A plastic wafer cassette slides into a spinning rotor until its end meets two small stops on the rotor's base plate. This is one of those stops.

- Base plate, the datum: a blind hole 5.1 mm in diameter and 3 mm deep takes the stop, which is then welded in with a 2 mm fillet.
- Keep the cassette's end at least 5 mm above the plate so that rinse water drains away.
- The cassette is 143 mm long and must end below a ring 165 mm above the plate, so the stop may stand at most 22 mm proud.
- A careless shove puts up to 250 N on one stop, endwise.
- DI water, nitrogen at up to 80 °C, peroxide wipes.
- 400 a year.

A plain pin does the job: 5 mm diameter, 9 mm long, with 3 mm in the plate and 6 mm proud. Above the 2 mm weld fillet, 4 mm of clear pin remains and water can pass under the cassette.

It is 316L, so it welds to a stainless plate and stands the water and peroxide. Turning and parting from 5 mm bar makes it in one setup. The faced end goes up to meet the cassette; the parted end hides in the hole.

The shove puts 250 / 19.6 = 13 MPa in the steel, so strength does not set the diameter. The plastic is the softer partner: a 0.5 mm chamfer leaves a 4 mm face, which presses on it at 20 MPa if one pin takes everything. That needs a trial with the real cassette. The same chamfer removes the sharp edge above and helps the pin into its hole below.

The part in OpenSCAD (millimetres):

```openscad
// Stop pin, upright. z = 0 is its lower end, at the bottom of the hole; the base plate's face is at z = 3.

$fn = 96;

EDGE = 0.5;  // chamfer on both ends
SOCKET_DEPTH = 3;  // depth of the blind hole that places the pin for welding
PIN_D = 5;
PIN_PROUD = 6;
PIN_L = SOCKET_DEPTH + PIN_PROUD;

module pin() {
    rotate_extrude()
        polygon([
            [0, 0],
            [PIN_D / 2 - EDGE, 0],
            [PIN_D / 2, EDGE],
            [PIN_D / 2, PIN_L - EDGE],
            [PIN_D / 2 - EDGE, PIN_L],
            [0, PIN_L]
        ]);
}

pin();
```
